Please design the base of a liquid cold plate: it takes 300 W from a 30 mm square chip lid into 0.45 l/min of water-glycol, with at most 0.2 bar lost.

Datum is the lid's top, at its centre, x lengthwise. A copper cover closes the wetted room permanently and leak-tight. Its rim ends at z = 3.0 mm, is 45 x 38 mm outside (corners R2) and 39 x 31.8 mm inside (R3.5), and needs locating sideways. Its ceiling is at z = 6.15, with 7.5 mm ports at x = ±13.5.

Four sprung M2.5 screws press down with 250 N in total, at (-26.5, -17.5), (-26.5, 11), (26.5, 17.5) and (26.5, -11). Proof pressure is 10.5 bar. The lid needs a face flat within 0.03 mm. Stay within 65 x 55 mm in plan. We make 1,500 a year, without dies.

The heat has to enter slow coolant through a small area, so I need fine fins with no joint at their root. The base is oxygen-free copper, milled from plate, with the fins skived from its own metal.

There are 79 fins, 0.2 mm thick with 0.2 mm gaps. They are 2.5 mm high, 0.15 mm short of the ceiling, and the outer ones stand one gap from the side walls. At 24 mm long they leave 7.5 mm at each end for the ports to feed.

The cover is brazed into a groove 0.5 mm deep, with 0.05 mm a side for filler. Brazing softens the copper to about 60 MPa. At proof pressure a 2.5 mm floor would see 66 MPa, so a 1 mm pedestal makes it 3.5 mm, and 3 mm under the groove, at 46 MPa. The pedestal's 45 x 38 mm face covers the lid and is skimmed flat after brazing.

The 58 x 46 mm flange carries 2.9 mm clearance holes, lightly countersunk.

The part in FreeCAD (millimetres):

```python
"""Base. z = 0 is the underside of the flange."""

import FreeCAD as App
import Part
from FreeCAD import Vector

FINE_EDGE = 0.2
BRAZE_GAP = 0.05  # a side, in every brazed seat
BASE_L, BASE_W, BASE_T, BASE_R = 58, 46, 2.5, 2
PEDESTAL_H = 1  # contact face, flat within 0.02, Ra 0.8; the floor over it bears 3 x the working pressure
MOUNT_D, MOUNT_SINK = 2.9, 3.3  # ISO 273 clearance for the host's sprung M2.5 screws
MOUNT_X, MOUNT_OUTER, MOUNT_INNER = 26.5, 17.5, 11
MOUNTS = [(-MOUNT_X, -MOUNT_OUTER), (-MOUNT_X, MOUNT_INNER),
          (MOUNT_X, MOUNT_OUTER), (MOUNT_X, -MOUNT_INNER)]  # alike after half a turn
FIN_T, FIN_PITCH, FIN_H, FIN_L, FIN_COUNT = 0.2, 0.4, 2.5, 24, 79
GROOVE_DEPTH = 0.5  # locates the cover's rim and holds the filler
COVER_L = 45
COVER_W = 38
COVER_R = 2
WALL, ROOM_R = 3, 3.5
ROOM_L = COVER_L - 2 * WALL
ROOM_W = (FIN_COUNT + 1) * FIN_PITCH - FIN_T
GROOVE_OUTER = (COVER_L + 2 * BRAZE_GAP, COVER_W + 2 * BRAZE_GAP, COVER_R + BRAZE_GAP)
GROOVE_INNER = (ROOM_L - 2 * BRAZE_GAP, ROOM_W - 2 * BRAZE_GAP, ROOM_R - BRAZE_GAP)


def rounded_box(length, width, radius, height, z):
    box = Part.makeBox(length, width, height, Vector(-length / 2, -width / 2, z))
    upright = [e for e in box.Edges if abs(e.Vertexes[0].Z - e.Vertexes[-1].Z) > 1e-6]
    return box.makeFillet(radius, upright)


def edges_at(shape, z):
    return [e for e in shape.Edges if all(abs(v.Z - z) < 1e-6 for v in e.Vertexes)]


flange = rounded_box(BASE_L, BASE_W, BASE_R, BASE_T, 0)
flange = flange.makeChamfer(FINE_EDGE, edges_at(flange, 0) + edges_at(flange, BASE_T))
for x, y in MOUNTS:
    flange = flange.cut(Part.makeCylinder(MOUNT_D / 2, BASE_T, Vector(x, y, 0)))
hole_rims = [e for e in flange.Edges if e.isClosed()]
flange = flange.makeChamfer((MOUNT_SINK - MOUNT_D) / 2, hole_rims)

pedestal = rounded_box(COVER_L, COVER_W, COVER_R, PEDESTAL_H, -PEDESTAL_H)
pedestal = pedestal.makeChamfer(FINE_EDGE, edges_at(pedestal, -PEDESTAL_H))

groove = rounded_box(*GROOVE_OUTER, GROOVE_DEPTH, BASE_T - GROOVE_DEPTH).cut(
    rounded_box(*GROOVE_INNER, GROOVE_DEPTH, BASE_T - GROOVE_DEPTH)
)
fins = [
    Part.makeBox(FIN_L, FIN_T, FIN_H,
                 Vector(-FIN_L / 2, (i - (FIN_COUNT - 1) / 2) * FIN_PITCH - FIN_T / 2, BASE_T))
    for i in range(FIN_COUNT)
]

result = flange.fuse(pedestal).cut(groove).multiFuse(fins).removeSplitter()
Part.show(result)
```
